The top of a turning table has a round recess with a bearing in its middle. The recess must be closed around that bearing, and the closure also holds the ring on which tooling plates are centred.

1. Recess: 155 mm across, 12 mm deep. Tooling plates lie on the table face around it and must rest on nothing else.
2. Recess floor: five M6 threads on a 140 mm circle, evenly spaced.
3. The centring ring has a 110.06 mm spigot, pressed in from above and held by the press alone.
4. The bearing inside is 100 mm across and stands still on one side.
5. Centring must stay true to the table's axis.
6. Service staff must be able to lift the closure out of its close fit from above.
7. 400 a year, indoors, some oil.

Both fits decide how true a tooling plate sits, so rim and bore are ground in one holding. The ring is turned from C45 tube, which saves cutting out the middle.

It is 11.9 mm thick in a 12 mm recess, so tooling plates rest on the table and clear it by 0.1 mm. The outside is 154.98 mm, 0.02 mm under the recess.

The 110 mm bore gives the centring ring 0.06 mm of interference and clears the bearing by 5 mm all round. Outside the bore 22.5 mm of steel remain to resist the press.

Five M6 heads are sunk 6.5 mm, so they end below the face, with 5.4 mm of steel under them. With so close a fit there is nothing to grip, so two M8 jacking threads go right through: screws in them push on the recess floor and lift the ring.

CAD program (CadQuery, mm):

```python
"""Cover ring."""

import cadquery as cq

SEAT = 0.02
COVER_D, RECESS, COVER_BORE, COVER_SCREW_R, JACK_R, JACK_AT = 155, 12, 110, 70, 64, 144
COVER_T = RECESS - 0.1
SCREWS = {4: (0.7, 4.5, 7, 8), 5: (0.8, 5.5, 8.5, 10), 6: (1, 6.6, 10, 11), 8: (1.25, 9, 13, 15), 10: (1.5, 11, 16, 18)}
SUNK = 0.5

cover = (
    cq.Workplane("XY")
    .circle((COVER_D - SEAT) / 2)
    .circle(COVER_BORE / 2)
    .extrude(COVER_T)
    .faces("<Z or >Z")
    .edges()
    .chamfer(0.4)
)
cover = (
    cover.faces(">Z")
    .workplane(origin=(0, 0, COVER_T))
    .polarArray(COVER_SCREW_R, 90, 360, 5)
    .cboreHole(SCREWS[6][1], SCREWS[6][3], 6 + SUNK)
)
cover = (
    cover.faces(">Z")
    .workplane(origin=(0, 0, COVER_T))
    .polarArray(JACK_R, JACK_AT, 360, 2)
    .hole(8)
)

result = cover
```
